Design the piece that joins an electric motor to a small hydraulic pump, on one axis. Distances run from the pump's mounting face.

The pump shaft is 12 mm across and ends at 29 mm. Its key is 4 mm wide, stands 1.5 mm proud and runs from 8 to 28 mm. The motor shaft is 15.96 mm across and begins at 32 mm. A 5 mm cross pin, 30 mm long, passes through it at 74 mm.

Both sit in a bell with a 44 mm bore, whose floor is at 6 mm and whose far end is closed by the motor at 80 mm. The pump's shaft enters through a 22 mm opening in the floor, and the bell unscrews from the motor. The bell has one 7 mm access hole, at 18 mm, a quarter turn from the key.

Torque is 8.4 N·m in work and 15 N·m at the motor's peak, at 1,500 rpm. The bell is full of hydraulic oil. The pump must come off without dismantling the motor. We build 12 a year.

Both shafts already carry their drivers, a key and a cross pin, so one rigid sleeve can join them. I turn it from 316 bar, 30 mm across and 70 mm long. It runs from 8 to 78 mm, leaving 2 mm at each end of the bell and 7 mm all round.

The bores are 12.03 and 16.03 mm, with the step between the two shaft ends. A broached 4 mm keyway takes the pump's key. At 15 N·m the key carries 2.5 kN on 1.5 x 20 mm, or 83 MPa.

At the motor end a milled slot, 5.2 mm wide and 6.7 deep, is open at the face. It slides over the cross pin, so pump and bell draw off endwise together, with the sleeve on the pump's shaft. The bell has to come too, as the sleeve doesn't pass the opening in its floor. The pin bears on 7 mm of wall at each side, with 650 N at the motor's peak. It is round and the wall is flat, so they touch along a line, where Hertz's formula gives about 1,100 MPa. The 316 yields there until a band some 0.2 mm wide carries the load. That dent is about 2 microns deep, and the drive holds.

An M5 set screw stands at 18 mm, in line with the access hole. It only keeps the sleeve from creeping along the shaft and carries no torque.

The model, in build123d:

```python
"""Coupling."""

import math
from collections import namedtuple
from functools import cache
from build123d import *

Y = Vector(0, 1, 0)
ON_BASE = (Align.CENTER, Align.CENTER, Align.MIN)
hub_from = 15
hub_to = 62
pin_z = 58
drive_pin_d = 5
COARSE = {3: 0.5, 4: 0.7, 5: 0.8, 6: 1, 8: 1.25, 10: 1.5, 12: 1.75, 16: 2, 20: 2.5}


def outline(corners, plane=Plane.XY):
    """A face through corners (x, y). A third number rounds that corner, or chamfers it if it is negative."""
    points, ends = [Vector(c[0], c[1]) for c in corners], []
    for k, (corner, p) in enumerate(zip(corners, points)):
        size = corner[2] if len(corner) > 2 else 0
        a, b = (points[k - 1] - p).normalized(), (points[(k + 1) % len(points)] - p).normalized()
        half = math.acos(max(-1, min(1, a.dot(b)))) / 2
        back = size / math.tan(half) if size > 0 else -size
        ends.append((p + a * back, p + (a + b).normalized() * (size / math.sin(half) - size) if size > 0 else None, p + b * back))
    edges = []
    for (start, crown, end), following in zip(ends, ends[1:] + ends[:1]):
        if crown is not None:
            edges.append(Edge.make_three_point_arc(start, crown, end))
        elif (end - start).length > 1e-6:
            edges.append(Edge.make_line(start, end))
        if (following[0] - end).length > 1e-6:
            edges.append(Edge.make_line(end, following[0]))
    face = Face(Wire(edges))
    return plane * (face if face.normal_at().Z > 0 else -face)


def lathed(corners):
    """Half the section of a round piece, from corners (diameter, z)."""
    return outline([(c[0] / 2, *c[1:]) for c in corners], Plane.XZ)


Bore = namedtuple("Bore", "kind at way d depth blind mouth pitch")


def tapped(at, way, d, depth, blind=True, pitch=0):
    return Bore("tap", Vector(at), way, d, depth, blind, 0, pitch or COARSE[d])


def core(hole):
    """Diameter and full depth of a hole as it is drilled."""
    if hole.kind == "tap":
        return round(hole.d - hole.pitch + 0.01, 1), hole.depth + 2 * hole.pitch * hole.blind
    if hole.kind == "ream":
        return round(hole.d - (0.2 if hole.d <= 13 else 0.5), 1), hole.depth + hole.blind
    return hole.d, hole.depth


def bores(holes):
    """The solids that a list of holes takes out of a piece. Blind ones end in the point of a 140 degree drill."""
    solids = []
    for hole in holes:
        d, depth = core(hole)
        top = max(hole.mouth, hole.d)
        corners = [(0, -0.3), (top, -0.3)] + ([(top, 0), (hole.d, (top - hole.d) / 2)] if hole.mouth else []) + [(hole.d, hole.depth)]
        if depth > hole.depth:
            corners += [(d, hole.depth), (d, depth)]
        corners.append((0, depth + d / 2 * math.tan(math.radians(20)) * (hole.blind and hole.kind not in ("sink", "bore"))))
        solids.append(Plane(hole.at, z_dir=hole.way) * Solid.revolve(lathed(corners), 360, Axis.Z))
    return solids


pump_face = -16
set_screw_z, pump_shaft_d, pump_key_w, pump_keyway = 2, 12, 4, 7.8
coupling_from = pump_face + 8
coupling_holes = [tapped((0, 15, set_screw_z), -Y, 5, 11, blind=False)]


@cache
def make_coupling():
    """A slot takes the motor's drive pin, and a keyway to DIN 6885 the pump's key. The set screw only keeps it in place.
    z runs toward the motor, and the pump's mounting face is at z = -16."""
    with BuildPart() as coupling:
        revolve(lathed([(pump_shaft_d + 0.03, coupling_from, -0.4), (30, coupling_from, -0.5), (30, hub_to, -0.5), (16.03, hub_to, -0.4), (16.03, hub_from - 1), (pump_shaft_d + 0.03, hub_from - 1)]), Axis.Z)
        with Locations((0, 0, coupling_from)):
            Box(pump_keyway, pump_key_w, hub_from - 1 - coupling_from, align=(Align.MIN, Align.CENTER, Align.MIN), mode=Mode.SUBTRACT)
        with Locations((0, 0, pin_z - drive_pin_d / 2 - 0.2)):
            Box(drive_pin_d + 0.2, 32, 8, align=ON_BASE, mode=Mode.SUBTRACT)
        add(bores(coupling_holes), mode=Mode.SUBTRACT)
    return coupling.part


result = make_coupling()
```
